This part closes the underside of a small indoor robot; 20,000 a year. Origin on the floor under the axle's middle, y rearward, z up, mm.

- Lies against the chassis floor, radius 134 at z 7. Loaded, it stays 3 off the ground.
- Chassis screws, 2.9 with 5.5 heads, at (±26, −92) and (±90, 74), under round seats 11.4 across and 2.7 deep. Allow 0.4 of scatter.
- Holds up a 0.23 kg battery, which has a 0.5 high moulding mark at (0, −55.7).
- Retains two charging plates, 0.5 thick, pressed into the chassis at (±38, −113), and leaves them reachable from below. Each is 16 wide and 15.5 long, or 19.5 over the 6 wide legs that bend up at its ends.
- Clears wheels spanning y −40 to 37, whose hubs reach in to x ±100, and a swivelling caster of radius 19.6 at (0, −125).
- Passes a sensor's view, 11 square, at (64, −98), and a speaker's sound at (−64, −98).
- Carries a sliding drawer, 0.7 kg loaded, and holds it shut by its sprung tongue: 12 wide, tip at y −18.7, z 7.7, rear flank at 42°.

Everything here lies in one flat layer, so I make a 2.5 mm disc, moulded in ABS. Taken as a strip 160 wide between the rear screws, 180 apart, it sags about 1.2 mm under the drawer's 7 N, which leaves 3.3 of the 4.5 below it.

At each screw the disc rises in a dimple 10.6 across and 2.7 high. That sinks the head 0.6 above the underside and centres the cover in the chassis seat with 0.4 to spare a side. The hole is 3.7, for the same scatter.

The charging plates lie in recesses 0.5 deep over windows of 13.6 × 16, whose edges hold them. With a close fit of 0.1 a side, a cover that sits 0.4 off would overlap the plates by 0.3, catch on them and not close. So the recesses are 16.8 × 20.8, which leaves 0.4 at each side of a plate and 0.65 at each end; that still leaves 0.8 of edge under each side of a plate when the cover sits 0.4 off. The wheel openings begin at x 98.5, 1.5 inside the hubs. The caster's 42 mm hole runs out through the rim. Nineteen 3 mm holes let the sound out.

A ridge 2.2 high catches the drawer's tongue. Its rear slope is about 28° and its front 42°, so the drawer goes in more easily than it comes out.

CAD program (CadQuery, mm):

```python
"""Bottom cover. It keeps the battery and the charging plates in, and the drawer slides on it"""

import math
import cadquery as cq

SIDES = (1, -1)  # left, right
WALL = 2.5
DRAFT = 1
SPRUE_HOLE = 5
BIG_D = 2.9
BIG_HEAD = 5.5
DETENT_Y = -20
DETENT_W = 12
DETENT_CATCH = 1.5
DETENT_TIP_Z = 7.7
DETENT_RAMP = 42
CLEARANCE = 4.5
FLOOR_Z = CLEARANCE + WALL
FLOOR_R = 134
POCKET_Y = -55.7
BOTTOM_SCREWS = [(side * x, y) for side in SIDES for x, y in ((26, -92), (90, 74))]
DIMPLE_D, DIMPLE_H, DIMPLE_PLAY = 10.6, 2.7, 0.8  # dimples, screws and charging plates have this play for the scatter of two mouldings over 200
PAD_X = 38
PAD_Y = -113
PAD_W = 16
PAD_L = 20
PAD_T = 0.5
FLOW_X = 64
FLOW_Y = -98
SPEAKER_X = -64
SPEAKER_Y = -98
CASTER_Y, CASTER_WELL_R = -125, 20.7
TRACK = 235
TYRE_W = 15
TYRE_GAP = 1.5
FACE_X = (TRACK + TYRE_W) / 2 + TYRE_GAP
HUB_END = -23.5


def sin(angle):
    return math.sin(math.radians(angle))


def cos(angle):
    return math.cos(math.radians(angle))


def lean(height, draft=DRAFT):
    return abs(height) * sin(draft) / cos(draft)


def polar(radius, bearing):
    """A place in plan; the bearing counts from the nose toward the robot's left."""
    return radius * sin(bearing), -radius * cos(bearing)


def level(z):
    """A workplane in plan at height z."""
    return cq.Workplane("XY", origin=(0, 0, z))


def window(points, length, width, radius):
    """Openings through the floor with rounded corners."""
    return (
        level(CLEARANCE)
        .pushPoints(points)
        .box(length, width, WALL, centered=(True, True, False))
        .edges("|Z")
        .fillet(radius)
    )


def posts(points, z0, z1, d):
    """Round bosses or core pins of diameter d at z1, growing toward their root at z0."""
    return level(z0).pushPoints(points).circle(d / 2 + lean(z1 - z0)).extrude(z1 - z0, taper=DRAFT)


def on_ramp(z):
    """The slope on which the drawer's tongue lies against the bottom cover's ridge."""
    return DETENT_Y + 1.3 + (z - DETENT_TIP_Z) * cos(DETENT_RAMP) / sin(DETENT_RAMP), z


cover = (
    cq.Workplane("XZ")
    .polyline([(0, CLEARANCE), (FLOOR_R - 2.5, CLEARANCE), (FLOOR_R - 0.2, FLOOR_Z - 1), (FLOOR_R - 0.2, FLOOR_Z), (0, FLOOR_Z)])
    .close()
    .revolve(360, (0, 0, 0), (0, 1, 0))
)

# wheel and caster wells
well_x0, well_x1 = FACE_X + HUB_END - 4.5, 160
wells = [(side * (well_x0 + well_x1) / 2, (-46 + 40) / 2) for side in SIDES]
cover = cover.cut(window(wells, well_x1 - well_x0, 40 + 46, 4))
cover = cover.cut(level(CLEARANCE).center(0, CASTER_Y).circle(CASTER_WELL_R + 0.3).extrude(WALL))

# the flow sensor's window and the speaker's grille
grille = [(0, 0)] + [polar(radius, k * 360 / count) for radius, count in ((5, 6), (10, 12)) for k in range(count)]
cover = cover.cut(window([(FLOW_X, FLOW_Y)], 11, 11, 2))
cover = cover.cut(level(CLEARANCE).center(SPEAKER_X, SPEAKER_Y).pushPoints(grille).circle(3 / 2).extrude(WALL))

cover = cover.cut(level(FLOOR_Z).center(0, POCKET_Y).circle(SPRUE_HOLE / 2).extrude(-0.5))  # for the vestige of the battery tray's sprue

# charging plates
pads = [(side * PAD_X, PAD_Y) for side in SIDES]
cover = cover.cut(window(pads, PAD_W - 2.4, PAD_L - 4, 1))
cover = cover.cut(level(FLOOR_Z).pushPoints(pads).rect(PAD_W + DIMPLE_PLAY, PAD_L + DIMPLE_PLAY).extrude(-PAD_T))

# dimples with their screw holes
cover = (
    cover.union(posts(BOTTOM_SCREWS, FLOOR_Z, FLOOR_Z + DIMPLE_H, DIMPLE_D))
    .cut(posts(BOTTOM_SCREWS, CLEARANCE, CLEARANCE + DIMPLE_H + 0.3, BIG_HEAD + 0.9))
    .cut(level(CLEARANCE).pushPoints(BOTTOM_SCREWS).circle((BIG_D + DIMPLE_PLAY) / 2).extrude(WALL + DIMPLE_H))
)

# ridge for the drawer's detent
ridge_y, ridge_z = on_ramp(DETENT_TIP_Z + DETENT_CATCH)
ridge = (
    cq.Workplane("YZ")
    .polyline([on_ramp(FLOOR_Z), (ridge_y + 5, FLOOR_Z), (ridge_y + 0.8, ridge_z), (ridge_y, ridge_z)])
    .close()
    .extrude(DETENT_W / 2, both=True)
)
cover = cover.union(ridge)

result = cover
```
